A latch comb slides up and down in an open channel in a carrier's wall. A pin holds its foot in, and something must keep its upper end there. The same piece must lower the top slot's roof, so that a 1.5 mm steel frame cannot pass over the dropped tooth.

Datum: wall face, channel centre line, at the top frame's rest level; sizes in mm. The channel is 38 wide and the comb's spine lies 0.1 behind the wall face. Its top tooth is 12 wide, centred 12.8 rearward, and reaches 8.2 out from the wall. Raised, it spans heights 5.4 to 9.9 and must be able to rise 0.5 more, then stop. Dropped, it spans -0.1 to 4.4. A port can hold it 0.3 below its raised place.

M3 screws come through the 6.2 wall at ±25, height 9.5. A cover lies at 14.5. Frames slide past from front to rear on ribs that reach 8.2 from the wall, their edges at most 1.4 from it. Loads are light: the comb weighs 0.26 kg. 1,200 a year, washed.

One bar across the channel can do both jobs. Its flat back sits on the wall, 0.1 mm from the spine, so the comb slides but cannot come out.

The underside is the gate. At 5.1 mm it matches the tooth's lowest open position and leaves 0.7 over the dropped tooth, too little for a frame. Ramps rise from the gate to 12 mm at both ends, 43 mm from centre, to lead a high frame down.

An arch 15 wide gives the 12 mm tooth 1.5 each side. Its roof at 10.4 stops the comb after the 0.5 of spare rise, with 3.6 mm of metal above.

I mill it from 10 mm square 6063-T6 bar to 8 mm thick, so it stays just behind the tooth's tip. The top at 14 clears the cover by 0.5. Both M3 holes are tapped through, the arch has 2.5 mm corners for the cutter, and hard anodising resists the sliding frames.

The part in build123d (millimetres):

```python
"""Keeper. Holds the comb's spine in its channel, and is the gate of the top slot."""

from build123d import *

PITCH = 10
SIDES = (-1, 1)
PLAY = 0.2
M3 = 3
CHANNEL_W = 38
SPARE_TRAVEL = 0.5
RAIL_LIFT = 0.3  # of the rails over a port's plate; the comb stands so much lower there
TOOTH_H = 4.5
TOOTH_UNDER = 0.1
TOP_TOOTH_W = 12
COMB_W = CHANNEL_W - 2 * PLAY
TOP_TOOTH_Y = (COMB_W - TOP_TOOTH_W) / 2
GATE_H = PITCH - TOOTH_UNDER - TOOTH_H - RAIL_LIFT
GATE_Y = 27
RAMP_Y = 43
KEEPER_T, KEEPER_TOP, KEEPER_END, KEEPER_SCREWS = 8, 14, 2, [(s * 25, 9.5) for s in SIDES]  # over the top rib
ARCH_W, ARCH_H, ARCH_R = 15, PITCH - TOOTH_UNDER + SPARE_TRAVEL, 2.5  # the keeper's room for the top tooth
KEEPER_OUTLINE = [(-RAMP_Y, KEEPER_TOP), (-RAMP_Y, KEEPER_TOP - KEEPER_END), (-GATE_Y, GATE_H),
                  (TOP_TOOTH_Y - ARCH_W / 2, GATE_H), (TOP_TOOTH_Y - ARCH_W / 2, ARCH_H, ARCH_R),
                  (TOP_TOOTH_Y + ARCH_W / 2, ARCH_H, ARCH_R), (TOP_TOOTH_Y + ARCH_W / 2, GATE_H),
                  (GATE_Y, GATE_H), (RAMP_Y, KEEPER_TOP - KEEPER_END), (RAMP_Y, KEEPER_TOP)]


def outline(corners):
    """A polygon with rounded corners."""
    with BuildSketch() as shape:
        Polygon(*[c[:2] for c in corners], align=None)
        for x, y, *r in corners:
            if any(r):
                fillet(shape.vertices().sort_by_distance((x, y, 0))[0], r[0])
    return shape.sketch


def facing(side, x, y, z):
    """A place whose z axis points to the left (-1) or the right (1)."""
    return Location((x, y, z), (0, 90 * side, 0))


with BuildPart() as keeper:
    with BuildSketch(Plane.YZ):
        add(outline(KEEPER_OUTLINE))
    extrude(amount=KEEPER_T)
    with Locations(*[facing(-1, 0, *at) for at in KEEPER_SCREWS]):
        Hole(M3 / 2)

result = keeper.part
```
